- Drives a toothed belt from a servo motor in a robot's shoulder or elbow.
- Motor shaft: 14 mm, 30 long from the motor's face, no shoulder. It has a 5 × 5 × 20 key, centred 17 mm from that face and standing 2 mm proud, and an M5 thread in its end.
- Belt: HTD 5M, 10 mm wide, running between 5 and 16 mm from the motor's face.
- The driven pulley has 30 teeth and a flange on the motor's side of the belt; ratio 1:1.
- Torque reverses, with 3.8 N m at peak; speed up to 4,540 rpm.
- The pulley must not creep along the shaft.
- Two in each robot: 2,000 a year.

With a 1:1 ratio the pulley has 30 teeth. They sit close to the motor, which keeps the belt's pull near its bearing, and the hub points outward. The hub is 30 mm across and 13 long, so the whole pulley is 25 mm long and ends flush with the shaft. Its 51 mm flange lies on the outer side of the belt and works as a pair with the driven pulley's.

The key carries the torque: 3.8 / 0.007 ≈ 540 N on 2 × 15 mm of flank is 18 MPa, which is light for 7075-T6. The blank is turned from bar and the tooth gaps are milled.

As the shaft has no shoulder, an M4 cross hole over the key takes a set screw that stops the pulley from sliding. It carries no torque. A washer on the shaft's end keeps the pulley from coming off.

CAD program (build123d, mm):

```python
"""Arm motor pulley. z = 0 is the flange's toothed side, 16 mm from the motor's face, and z points toward the motor."""

import math
from collections import namedtuple
from build123d import *

Thread = namedtuple("Thread", "pitch core clear head")
METRIC = {3: Thread(0.5, 2.5, 3.4, 5.5), 4: Thread(0.7, 3.3, 4.5, 7), 5: Thread(0.8, 4.2, 5.5, 8.5), 6: Thread(1, 5, 6.6, 10), 8: Thread(1.25, 6.8, 9, 13), 10: Thread(1.5, 8.5, 11, 16)}
METRIC[12] = Thread(1, 11, 12.4, 15)  # M12 x 1, a fine thread
METRIC[20] = Thread(1.5, 18.5, 20.5, 20)  # M20 x 1.5, a fine thread
STOCK = 2.5  # on the machined faces of castings
LEAD_IN = 0.5
Key = namedtuple("Key", "side length sunk way")  # DIN 6885 A, with its depths in shaft and hub
MOTOR_KEY = Key(5, 20, 3, 2.3)


def polar(r, angle, centre=(0, 0)):
    return centre[0] + r * math.cos(math.radians(angle)), centre[1] + r * math.sin(math.radians(angle))


def swung(points, angle, centre=(0, 0)):
    """Points or circles turned by an angle and moved to a centre."""
    return [(*polar(math.hypot(a, b), angle + math.degrees(math.atan2(b, a)), centre), *rest) for a, b, *rest in points]


Motor = namedtuple("Motor", "watts square pilot circle screw flange shaft shaft_length shoulder stator brake encoder can amps grams")
MOTOR_400 = Motor(400, 60, 50, 70, 4, 6, 14, 30, 0, 72, 32, 22, 52, 2.8, 1700)
Pulley = namedtuple("Pulley", "pitch teeth rise groove depth width flange belt back")
ARM_PULLEY = Pulley(5, 30, 0.57, 3.2, 2.1, 11, 51, 10, 1.7)
PULLEY_FLANGE = 1
ARM_TEETH = 5
WAYS = {"+X": (1, 0, 0), "-X": (-1, 0, 0), "+Y": (0, 1, 0), "-Y": (0, -1, 0), "+Z": (0, 0, 1), "-Z": (0, 0, -1)}


def sign(up):
    return 1 if up[0] == "+" else -1


def spot(up, level, at=(0, 0)):
    a, b = at
    return Vector({"X": (level, a, b), "Y": (a, level, b), "Z": (a, b, level)}[up[-1]])


def seat(up, level, at=(0, 0), turn=0):
    """The place of a part that stands on a face; turn is the angle of its x axis among the face's coordinates."""
    return Location(Plane(spot(up, level, at), x_dir=spot(up, 0, polar(1, turn)), z_dir=WAYS[up]))


def tangents(outline, grow=0):
    """An outline is a band laid anticlockwise round circles (a, b, r); r < 0 is an inside corner. Gives each arc's start, middle and end."""
    normals = []
    for (a, b, r), (a2, b2, r2) in zip(outline, outline[1:] + outline[:1]):
        normals.append(math.degrees(math.atan2(b2 - b, a2 - a) - math.acos((r - r2) / math.hypot(a2 - a, b2 - b))))
    arcs = []
    for (a, b, r), start, end in zip(outline, normals[-1:] + normals, normals):
        sweep = (end - start) % 360 if r > 0 else -((start - end) % 360)
        arcs.append([polar(r + grow, start + sweep * share, (a, b)) for share in (0, 0.5, 1)])
    return arcs


def band(outline, up, level, grow=0):
    if len(outline) == 1:
        return Wire.make_circle(outline[0][2] + grow, Plane(seat(up, level, outline[0][:2], 200)))
    arcs = [[spot(up, level, p) for p in arc] for arc in tangents(outline, grow)]
    return Wire([edge for arc, after in zip(arcs, arcs[1:] + arcs[:1]) for edge in (Edge.make_three_point_arc(*arc), Edge.make_line(arc[2], after[0]))])


def prism(outline, axis, start, end, grow=0):
    return Solid.extrude(Face(band(outline, "+" + axis[-1], start, grow)), spot(axis, end - start))


def rod(d, axis, start, end, at=(0, 0)):
    return Solid.make_cylinder(d / 2, abs(end - start), Plane(seat("+" + axis[-1], min(start, end), at, 200)))


def turned(profile, place=Location()):
    """A solid of revolution about z from its corners (diameter, z)."""
    return Solid.revolve(Face(Wire.make_polygon([(d / 2, 0, z) for d, z in profile])), 360, Axis.Z).moved(place)


def cut(*solids):
    add(solids, mode=Mode.SUBTRACT)


Flat = namedtuple("Flat", "up level outline clear", defaults=[STOCK + 6])  # a face or pocket floor, free for `clear` above it
Bore = namedtuple("Bore", "up level at d depth lead", defaults=[LEAD_IN])
Reamed = namedtuple("Reamed", "up level points d depth")
Tapped = namedtuple("Tapped", "up level points d depth")
Spotfaced = namedtuple("Spotfaced", "up level points d clear")  # counterbores: level is the seat of the head
REAM_STOCK, REAM_RUN_OUT, TAP_RUN_OUT = 0.2, 1, 2  # the last in pitches


def cutters(feature):
    up, level, out = feature.up, feature.level, sign(feature.up)
    if isinstance(feature, Flat):
        return [prism(feature.outline, up, level, level + out * feature.clear)]
    if isinstance(feature, Bore):
        d, lead = feature.d, feature.lead
        mouth = [(d, -lead), (d + 2 * lead, 0)] if lead else [(d, 0)]
        return [turned([(0, -feature.depth), (d, -feature.depth), *mouth, (0, 0)], seat(up, level, feature.at, 200))]
    if isinstance(feature, Spotfaced):
        return [rod(feature.d, up, level, level + out * feature.clear, at) for at in feature.points]
    d, depth = feature.d, feature.depth
    foot = [(0, -depth)]
    if isinstance(feature, (Tapped, Reamed)):
        core, more = (METRIC[d].core, TAP_RUN_OUT * METRIC[d].pitch) if isinstance(feature, Tapped) else (round(d - REAM_STOCK, 1), REAM_RUN_OUT)
        foot = [(0, -depth - more), (core, -depth - more), (core, -depth)]
    return [turned([*foot, (d, -depth), (d, 0), (0, 0)], seat(up, level, at, 200)) for at in feature.points]


def machine(features):
    for feature in features.values():
        cut(*cutters(feature))


Turning = namedtuple("Turning", "outside inside", defaults=[()])  # each a list of (diameter, z) with z rising
CrossThread = namedtuple("CrossThread", "d z outside bore")  # along x, for a set screw


def stepped(start, *steps, chamfer=LEAD_IN, bore=False):
    """Steps of (diameter, z at which it ends), with a chamfer on each corner that stands out."""
    way, points = -1 if bore else 1, []
    for k, (d, end) in enumerate(steps):
        drops = [way * (d - steps[n][0]) / 2 if 0 <= n < len(steps) else math.inf for n in (k - 1, k + 1)]
        first, last = (min(chamfer, max(drop, 0) / 2) for drop in drops)
        points += [(d - way * 2 * first, start), (d, start + first), (d, end - last), (d - way * 2 * last, end)]
        start = end
    return list(dict.fromkeys(points))


def bored(start, *steps, chamfer=0.3):
    return stepped(start, *steps, chamfer=chamfer, bore=True)


def revolved(turning):
    (_, low), (_, high) = turning.outside[0], turning.outside[-1]
    return turned([*turning.outside, *reversed(turning.inside or [(0, low), (0, high)])])


def keyway(key, bore, start, end):
    """In a hub, toward +x."""
    with Locations((0, 0, start)):
        Box(bore / 2 + key.way, key.side, end - start, align=(Align.MIN, Align.CENTER, Align.MIN), mode=Mode.SUBTRACT)


Wheel = namedtuple("Wheel", "pulley turning thread features key bore", defaults=[None, {}, None, 0])


def tip_diameter(pulley):
    return round(pulley.pitch * pulley.teeth / math.pi - 2 * pulley.rise, 2)


def pulley_blank(pulley, hub, hub_length, *bores):
    """The hub lies below the flange; bores are (diameter, z at which it ends)."""
    low = -PULLEY_FLANGE - hub_length
    return Turning(stepped(low, (hub, -PULLEY_FLANGE), (pulley.flange, 0), (tip_diameter(pulley), pulley.width), chamfer=0.3), bored(low, *bores))


MOTOR_HUB_D, MOTOR_HUB = 30, MOTOR_400.shaft_length - ARM_TEETH - ARM_PULLEY.width - PULLEY_FLANGE
ARM_MOTOR_WHEEL = Wheel(
    ARM_PULLEY,
    pulley_blank(ARM_PULLEY, MOTOR_HUB_D, MOTOR_HUB, (MOTOR_400.shaft, ARM_PULLEY.width)),
    CrossThread(4, -6, MOTOR_HUB_D, MOTOR_400.shaft),
    key=MOTOR_KEY,
    bore=MOTOR_400.shaft,
)


def pulley_groove(pulley):
    root = tip_diameter(pulley) / 2 - pulley.depth + pulley.groove / 2
    return swung([(root, 0, pulley.groove / 2), (root + 3, 0, pulley.groove / 2 + 0.3)], 180 / pulley.teeth)


wheel = ARM_MOTOR_WHEEL

with BuildPart() as piece:
    add(revolved(wheel.turning))
    with PolarLocations(0, wheel.pulley.teeth):
        cut(prism(pulley_groove(wheel.pulley), "Z", 0, wheel.pulley.width))
    machine(wheel.features)
    if wheel.key:
        keyway(wheel.key, wheel.bore, wheel.turning.outside[0][1], wheel.pulley.width)
    if wheel.thread:
        cut(rod(wheel.thread.d, "X", 0, wheel.thread.outside / 2 + 0.5, (0, wheel.thread.z)))

result = piece.part
```
